A robot arm of 38 kg stands on this base piece, which joins it to a steel plate and must not pass electric current to it.

Heights from the piece's underside:

- Below: an insulating pad, 201 mm across, bonded on. A connector with a 30 mm nut stands up in its middle, and its cables rise through the piece.
- Four M8 screws on a 170 mm circle at 45 degrees, each in an insulating cup 16.6 mm across and 13 mm high with a 10.1 mm sleeve 14 mm long. Two 8 mm glass-epoxy dowels on the same circle, at 90 and 270 degrees.
- Above: a ring of 139.9 mm enters 14 mm deep from a mouth at 77.5 mm. Twelve radial M5 hold it, a 4 mm pin clocks it, and a band that grips a 152 mm neck covers the screws. The ring's middle, 131 mm across, stands 8 mm deeper, with screw heads 6 mm high on it.
- Loads: 460 N m about the axis, 560 N m of tilt.
- 60 a year.

A wide base, a narrower mouth and a hollow middle make a flared bell. At 60 a year it is sand cast in A356. It is 200 mm across below and 155 mm near the top, so the screws get their 170 mm circle while the mouth matches the arm.

The arm turns, so the tilt can lie along a diagonal, where only two M8 carry it: 560 / (2 x 0.085) = 3.3 kN on each. The seats are 14 mm thick to suit the insulating sleeves. Pockets 17 mm wide are open upward and outward, so cups and key go straight in. The thinnest wall, between pocket and hollow, is about 4 mm.

The hollow narrows from 148 to 135 mm on the way up, which lets the core draw and leaves room for connector and cables. The mouth is bored to 140 mm, with a neck of 152 mm for the band, countersinks for the screws and a slot for the pin.

The dowel holes run up and out through the flare, so they can be reamed right through.

The model, in CadQuery:

```python
"""Foot."""

import math
import cadquery as cq

CLEARANCE = {3: 3.4, 4: 4.5, 5: 5.5, 6: 6.6, 8: 9.0}
SUNK_HEAD = 2.24  # ISO 10642, times the thread
SUNK_BY = 0.4  # a countersunk head lies this far under a round skin
LEAD_IN = 0.5
SHOULDER_Z = 177
JOINT_GAP, BAND_T, FIT = 0.5, 2, 0.04
CLOCK_PIN = (4, 10)
CLOCK_SLOT = 6

SHOULDER_D, SHOULDER_FRONT, SHOULDER_NECK, SHOULDER_BORE = 156, 95, 14, 140
COUPLING_N, COUPLING_M = 12, 5
PORT_R, NECK_R, BORE_R = SHOULDER_D / 2 - 0.5, SHOULDER_D / 2 - BAND_T, SHOULDER_BORE / 2

FOOT_D, FOOT_PCD, FOOT_PAD_T, FOOT_SEAT, FOOT_POCKET, FOOT_BOLT_HOLE, FOOT_DOWEL = 200, 170, 4, 14, 17, 10.5, 8
FOOT_H = SHOULDER_Z - SHOULDER_FRONT - JOINT_GAP - FOOT_PAD_T
FOOT_FLARE = ((100, 5), (97, 13), (90, 27), (82, 43), (79, 53))  # radius, height
FOOT_CORE_R = 74
FOOT_BOLTS, FOOT_DOWELS = (45, 135, 225, 315), (90, 270)

shoulder = FOOT_H - SHOULDER_NECK

# The flared skin, the band's neck, the bore for a flange or spigot and the room inside
foot = (
    cq.Workplane("XZ")
    .moveTo(*FOOT_FLARE[0])
    .spline([*FOOT_FLARE[1:], (PORT_R + 0.4, shoulder)], includeCurrent=True)
    .lineTo(NECK_R, shoulder)
    .lineTo(NECK_R, FOOT_H)
    .lineTo(BORE_R + LEAD_IN, FOOT_H)
    .lineTo(BORE_R, FOOT_H - LEAD_IN)
    .lineTo(BORE_R, shoulder)
    .lineTo(BORE_R - 2.5, shoulder)
    .lineTo(FOOT_CORE_R, 0)
    .lineTo(FOOT_D / 2, 0)
    .close()
    .revolve(360, (0, 0, 0), (0, 1, 0))
)

# The radial screws of the coupling, for ISO 10642 heads, which lie SUNK_BY under the neck
mouth = SUNK_HEAD * COUPLING_M / 2 + SUNK_BY + 0.3
for k in range(COUPLING_N):
    a = math.radians(360 / COUPLING_N * (k + 0.5))
    out = cq.Vector(math.cos(a), math.sin(a), 0)
    origin = out * (NECK_R + 0.3) + cq.Vector(0, 0, FOOT_H - SHOULDER_NECK / 2)
    place = cq.Workplane(cq.Plane(origin, xDir=(0, 0, 1), normal=out))
    foot = (
        foot.copyWorkplane(place)
        .pushPoints([(0, 0)])
        .cskHole(CLEARANCE[COUPLING_M], 2 * mouth, 90, depth=NECK_R - BORE_R + 1.3)
    )

# The dowel's slot
clock_slot = cq.Workplane("XY", origin=(BORE_R - 1, 0, FOOT_H - CLOCK_SLOT)).box(
    SHOULDER_D / 2 - BORE_R + 1, CLOCK_PIN[0] + FIT, CLOCK_SLOT + 1, centered=(False, True, False)
)

pockets = (
    cq.Workplane("XY", origin=(0, 0, FOOT_SEAT))
    .polarArray(FOOT_PCD / 2 + 15, FOOT_BOLTS[0], 360, len(FOOT_BOLTS))
    .slot2D(30 + FOOT_POCKET, FOOT_POCKET)
    .extrude(FOOT_H)
)
bolt_holes = (
    cq.Workplane("XY")
    .polarArray(FOOT_PCD / 2, FOOT_BOLTS[0], 360, len(FOOT_BOLTS))
    .circle(FOOT_BOLT_HOLE / 2)
    .extrude(FOOT_SEAT)
)
dowel_holes = (
    cq.Workplane("XY")
    .polarArray(FOOT_PCD / 2, FOOT_DOWELS[0], 360, len(FOOT_DOWELS))
    .circle(FOOT_DOWEL / 2)
    .extrude(FOOT_H / 2 + 10)
)

result = foot.cut(clock_slot).cut(pockets).cut(bolt_holes).cut(dowel_holes)
```
